Hose runs onto a reel over a plastic roller, and this part is the fixed axle the roller turns on. Its ends stand between two 5 mm steel ears whose inner faces are 260 mm apart, and it also keeps them at that distance. An M6 x 16 screw comes through each ear on the axle's line. The roller is 258 mm long with a 12.4 mm bore. The hose can press with 180 N at mid-length, and everything is splashed with water. Each machine has two, which makes 120 a year.

The ears already fix the length at 260 mm, and the roller's bore suits 12 mm bar as it comes from the mill. So the rod is sawn to length and needs no turning.

At mid-length 180 N gives 180 x 260 / 4 = 11,700 N mm, or 69 MPa, and a sag of about 0.3 mm. An 8 mm rod would sag 1.7 mm and reach 233 MPa.

Each end is tapped M6. The screw passes 5 mm of ear and enters 11 mm, so a thread 16 mm deep in a 20 mm hole leaves room below it. Tightening the screws clamps the ears against the rod's ends and makes the arm stiff. I choose 303 because it taps easily and resists the water.

The part in build123d (millimetres):

```python
"""Roller rod."""

from build123d import *

UP = (0, 0, 1)
DOWN = (0, 0, -1)
ROD_D = 12
ROD_THREAD = 16
ROD_HOLE = 20
ARM_SPAN = 260


def rod(d, start, way, length, mode=Mode.ADD):
    with Locations(Plane(origin=start, z_dir=way)):
        Cylinder(d / 2, length, align=(Align.CENTER, Align.CENTER, Align.MIN), mode=mode)


def bore(d, start, way, depth):
    rod(d, start, way, depth, Mode.SUBTRACT)


def drilled(d, start, way, depth):
    """A blind hole that ends in the drill's point."""
    bore(d, start, way, depth)
    with Locations(Plane(origin=start, z_dir=way).offset(depth)):
        Cone(d / 2, 0, 0.3 * d, align=(Align.CENTER, Align.CENTER, Align.MIN), mode=Mode.SUBTRACT)


def round_tube(d, wall=0):
    with BuildSketch() as section:
        Circle(d / 2)
        if wall:
            Circle(d / 2 - wall, mode=Mode.SUBTRACT)
    return section.sketch


def tapped_rod(length):
    extrude(round_tube(ROD_D), length)
    for z, way in ((0, UP), (length, DOWN)):
        bore(6, (0, 0, z), way, ROD_THREAD)
        drilled(5, (0, 0, z), way, ROD_HOLE)


with BuildPart() as roller_rod:
    tapped_rod(ARM_SPAN)

result = roller_rod.part
```
